A mower's deck is raised by turning a cross shaft. A linear actuator turns the shaft through a pair of levers, one on each side of its eye.

- Shaft: steel tube, 40 mm outside; it turns 16.1° to each side of the position where the levers lie level.
- Actuator: 70 mm stroke, 6 kN at most; its eye is 12 mm thick and takes a 16 mm pin.
- The actuator's fixed pin lies 120 mm behind the shaft's axis and 235 mm above it.
- The gap between the two levers is 14 mm.
- Each lever takes half the force, 3 kN, pushing or pulling.
- No play allowed on the shaft; mud and washing water
- 300 a year

The stroke sets the length. A lever of 125 mm moves its pin by 2 x 125 x sin 16.1° = 69 mm, just inside the actuator's 70. At both ends of travel the pin then lies 120 mm behind the shaft, straight below the actuator's fixed pin.

Each lever is a flat plate of 6 mm S355, laser-cut and powder-coated. The shaft passes through a 40.4 mm hole and is welded in, so there is no key to work loose.

Round the shaft the plate has a radius of 30 mm, and round the pin 18 mm, with straight flanks between them. Bending is greatest beside the shaft. Some 30 mm from its axis the plate is about 54 mm deep, and the stress is 3,000 x 95 / (6 x 54² / 6) = 98 MPa, against a yield of 355.

The pin's hole is 16.3 mm. Its pressure on the plate is 3,000 / (16 x 6) = 31 MPa, low enough to do without a bush.

The model, in FreeCAD:

```python
"""Actuator lever."""

import math
import FreeCAD as App
import Part
from FreeCAD import Vector

SHAFT_D = 40
LIFT_L = 125
LUG_T = 6
PIN_HOLE = 16.3

length = LIFT_L
t = LUG_T
eye = PIN_HOLE

hub_r = 30
tip_r = 18
y = -t / 2

# Tangent points of the straight sides on the two round ends
lean = math.asin((hub_r - tip_r) / length)
hub_x, hub_z = hub_r * math.sin(lean), hub_r * math.cos(lean)
tip_x, tip_z = length + tip_r * math.sin(lean), tip_r * math.cos(lean)

hub_low = Vector(hub_x, y, -hub_z)
tip_low = Vector(tip_x, y, -tip_z)
tip_high = Vector(tip_x, y, tip_z)
hub_high = Vector(hub_x, y, hub_z)

outline = Part.Wire([
    Part.LineSegment(hub_low, tip_low).toShape(),
    Part.Arc(tip_low, Vector(length + tip_r, y, 0), tip_high).toShape(),
    Part.LineSegment(tip_high, hub_high).toShape(),
    Part.Arc(hub_high, Vector(-hub_r, y, 0), hub_low).toShape(),
])
lever = Part.Face(outline).extrude(Vector(0, t, 0))

shaft_hole = Part.makeCylinder((SHAFT_D + 0.4) / 2, t + 2, Vector(0, y - 1, 0), Vector(0, 1, 0))
pin_hole = Part.makeCylinder(eye / 2, t + 2, Vector(length, y - 1, 0), Vector(0, 1, 0))

result = lever.cut(shaft_hole).cut(pin_hole)
Part.show(result)
```
